- Supports a bronze bushing that sits in thin sheet, at the tilting pivots of a walking robot. Eleven a year.
- Bushing: oil-filled sintered bronze, 8.03 mm outside, 4.8 mm bore, with a 12 mm flange 1 mm thick on one side of the sheet.
- Datum: the sheet's far face. The bushing stands 7 mm out of it; in a few places the sheet is 1.5 mm instead of 2, and it stands out 7.5 mm.
- Load: the pin tilts the bushing by up to 0.44 N m. The bushing must not rock or creep in the sheet.
- In most places a clip 7 mm across runs against the bushing's free end.
- Room: 16 mm in diameter round the bushing.
- The bronze should take fresh oil without being taken apart.

Two millimetres of sheet can't hold a bushing upright against 0.44 N m. A ring pressed on behind it can: it pinches the sheet against the bushing's flange, and the bushing then stands on the sheet's faces instead of the edge of a hole.

It is turned from 6061-T6 with a bore of 8 mm, so the press fit has 0.03 mm of interference. At 7 mm long it backs the whole of the bushing beyond a 2 mm sheet. That makes the full 10 mm of bronze useful, at 6 x 440 / (4.8 x 10²) = 5.5 MPa from tilting.

The outside is 11 mm, a wall of 1.5 mm, well inside the room.

A 2.5 mm cross hole halfway along one side leads to the bushing's outside. Oil dropped in there soaks through the porous bronze to the pin. The edges have 0.3 mm chamfers, which also start the press fit.

The part in CadQuery (millimetres):

```python
"""Backing ring."""

import cadquery as cq

BIG_HOLE = 8
CHAMFER = 0.3
COLLAR_D = 11
BACKING = 7
OIL_HOLE = 2.5

oil_hole = (
    cq.Workplane("YZ")
    .center(0, BACKING / 2)
    .circle(OIL_HOLE / 2)
    .extrude(COLLAR_D)
)

result = (
    cq.Workplane("XY")
    .circle(COLLAR_D / 2)
    .circle(BIG_HOLE / 2)
    .extrude(BACKING)
    .edges("%CIRCLE")
    .chamfer(CHAMFER)
    .cut(oil_hole)
)
```
